A flat radio antenna, 70 x 12 x 148 mm, stands upright on the back of an underwater vehicle and needs a streamlined cover that also holds it. The cover sits on a flat foot plate. Four M5 screws come up through the plate on its centreline, at 48 and 62 mm before and behind the middle. A 26 mm hole in the middle brings up a 5 mm lead, which needs room for a turn below the antenna, so that starts 32 mm above the plate.

There is 230 mm of height above the plate and a plate length of 190 mm. The antenna is itself watertight to 300 m. Water flows along the cover at up to 5 knots. Make six a year.

Radio has to pass, and the deep narrow slot would be hard to mill, so the cover is sintered in PA12. At six a year that also saves a mould.

The body is 197 mm high. It tapers from 146 x 30 mm at the foot to 134 x 24 mm at the top, with rounded ends to the flow and a 5 mm radius on the top edge.

From below, a slot of 70.4 x 12.4 mm runs up 180 mm. The antenna fills its upper 148 mm with 0.2 mm a side for adhesive. About 6 mm of nylon remains beside its upper end and 17 mm above it. The lowest 26 mm widen to 80 x 22 mm for the turn of lead.

Screws would soon strip plain nylon, so four 6 mm holes, 12 mm deep, take threaded metal inserts. They lie beyond the lead's room, with 5 mm of wall between.

CAD program (FreeCAD, mm):

```python
"""Blade. The radome of the radio antenna. Origin on its underside."""

import FreeCAD as App
import Part
from FreeCAD import Vector

BLADE_TOP = 211
BLADE_CHORD = (146, 134)
BLADE_T = (30, 24)
FOOT_TOP = 14
BLADE_SCREWS = [(x, 0) for x in (-62, -48, 48, 62)]
BLADE_ROOM, BLADE_SLOT = (80, 22, 26), (70, 12, 180)


def rounded_rectangle(long, wide, r, z):
    """A closed wire at height z, centred on the Z axis."""
    x, y = long / 2 - r, wide / 2 - r
    centres = [(x, y), (-x, y), (-x, -y), (x, -y)]
    arcs = [
        Part.makeCircle(r, Vector(cx, cy, z), Vector(0, 0, 1), 90 * i, 90 * (i + 1))
        for i, (cx, cy) in enumerate(centres)
    ]
    edges = []
    for arc, following in zip(arcs, arcs[1:] + arcs[:1]):
        start = arc.valueAt(arc.LastParameter)
        end = following.valueAt(following.FirstParameter)
        edges += [arc, Part.makeLine(start, end)]
    return Part.Wire(edges)


INSERT_D, INSERT_LONG = 6, 10

height = BLADE_TOP - FOOT_TOP
sections = [
    rounded_rectangle(chord, thick, thick / 2 - 2, z)
    for z, chord, thick in zip((0, height), BLADE_CHORD, BLADE_T)
]
blade = Part.makeLoft(sections, True, True)
top_edges = [e for e in blade.Edges if e.CenterOfMass.z > height - 0.01]
blade = blade.makeFillet(5, top_edges)

for (long, wide, high), play in ((BLADE_ROOM, 0), (BLADE_SLOT, 0.4)):
    corner = Vector(-(long + play) / 2, -(wide + play) / 2, 0)
    blade = blade.cut(Part.makeBox(long + play, wide + play, high, corner))

for x, y in BLADE_SCREWS:
    blade = blade.cut(Part.makeCylinder(INSERT_D / 2, INSERT_LONG + 2, Vector(x, y, 0)))

result = blade
Part.show(result)
```
